Oil is pressed out of a skimmer's felt belt against its drive pulley by this fixed part, and must then run down it into a chute.

- The pulley is 70 mm across and 94 mm wide. The belt is 75 mm wide and 5 mm thick, and moves downwards here at up to 7.3 m/min.
- Contact is 35 degrees above the level of the pulley's axis, with 3.5 mm left between this part and the pulley.
- From there the part slopes down and outwards, 15 degrees from vertical. The chute takes the oil about 80 mm down the slope.
- Two legs, 3 mm thick, 96.7 mm over their outsides and 90.7 mm between, hold it. They lie on its outer face from about 47 to 66 mm down, and stand beside it below that.
- The felt pushes back with an estimated 35 N.
- No sharp edge may touch the felt.

Yearly quantity: 300.

Felt wears quickly on a cut edge, so the edge that touches it is rolled away. A 1.5 mm sheet of 304 is laser cut, and its upper end is curled through 270 degrees to a 4 mm outside radius. The belt meets only the round, and the curl also stiffens the edge across the belt.

The sheet is 96.7 mm wide, level with the outsides of the legs and wider than the belt by over 10 mm on each side. At 66 mm it steps in to 90.4 mm. The narrow tongue passes between the legs and carries the oil on to 80 mm, and the step locates the part for welding.

Below the curl the sheet is a cantilever about 47 mm long, but the legs hold it only at its edges. If the load spreads at 45 degrees over the 19 mm that lie on each leg, about 22 mm of width works on each side: 35 x 47 / (2 x 22 x 1.5² / 6) = 100 MPa, roughly half the yield strength of 304, about 210 MPa.

The model, in FreeCAD:

```python
"""Wiper. A stiff shoe. Its curl wrings the belt against the drive pulley; the oil spills over it and runs down its back into the chute.

The model lies flat: +X runs down the slope from the curl's axis, and +Z points away from the pulley."""

import FreeCAD as App
import Part
from FreeCAD import Vector

WELD_GAP = 0.15
SHEET = 1.5
CHUTE_W = 100
BRACKET_T = 3
BRACKET_SPAN = CHUTE_W - 2 * (SHEET + WELD_GAP)
WIPER_L = 80
WIPER_SHOULDER = 66
CURL_R = 4
CURL_ANGLE = 270


def plate(length, width):
    return Part.makeBox(length, width, SHEET, Vector(0, -width / 2, CURL_R - SHEET))


shoulder = plate(WIPER_SHOULDER, BRACKET_SPAN)
tongue = plate(WIPER_L, BRACKET_SPAN - 2 * (BRACKET_T + WELD_GAP))

y = BRACKET_SPAN / 2
end = Part.Face(Part.makePolygon([
    Vector(0, -y, CURL_R - SHEET),
    Vector(0, -y, CURL_R),
    Vector(0, y, CURL_R),
    Vector(0, y, CURL_R - SHEET),
    Vector(0, -y, CURL_R - SHEET),
]))
curl = end.revolve(Vector(0, 0, 0), Vector(0, -1, 0), CURL_ANGLE)

wiper = shoulder.fuse(tongue).removeSplitter().fuse(curl).removeSplitter()

result = wiper
Part.show(result)
```
